Where a gantry robot's column meets its head, two 380 mm square flanges, each 20 mm thick, are bolted together. The lower one sits on a 180 mm square tube and overhangs it by 100 mm on every side. Its four M16 bolts stand at ±155 mm both ways from the column's centre, near the corners. I need a stiffener for the middle of each side, between the tube's face and the flange's underside, so that the overhang doesn't bend.

The head carries the beam up to 900 mm inward of the column. With 5 kN there the joint sees 4.5 kN m, so a row of two bolts pulls with 14.5 kN. The stiffener may not stick out past the flange; below it the tube is free. Each robot takes eight, 480 a year.

A row of bolts pulling 14.5 kN sits 65 mm outside the tube's face, so each side has to carry about 940 N m into the tube. A triangular rib does that with little steel: 95 mm out along the flange, which keeps it 5 mm inside the edge, and 78 mm down the tube.

It is laser-cut from 12 mm S235, which welds to both neighbours. At the tube, the rib alone has a modulus of 12 × 78² / 6 = 12,170 mm³, so the stress is 77 MPa even if the flange helps nothing.

Both tips end in a 5 mm flat nose, because a feather edge would melt away under the weld. The inner corner is left square. The ribs are therefore tacked on before the tube's seam to the flange is run, and the seam stops at each rib. Tumbling takes off the laser's burr; the rib is painted with the column.

The part in build123d (millimetres):

```python
"""Flange rib."""

from build123d import *

RIB_OUT, RIB_DOWN, RIB_NOSE, RIB_T = 95, 78, 5, 12


def outline(points):
    """A polygon; a third number rounds that corner."""
    with BuildSketch() as sketch:
        Polygon(*[p[:2] for p in points], align=None)
        for x, y, r in (p for p in points if len(p) > 2):
            fillet(sketch.vertices().sort_by_distance((x, y, 0))[0], r)
    return sketch.sketch


with BuildPart() as rib:
    extrude(outline([(0, 0), (0, -RIB_DOWN), (RIB_NOSE, -RIB_DOWN), (RIB_OUT, -RIB_NOSE), (RIB_OUT, 0)]), RIB_T)

result = rib.part
```
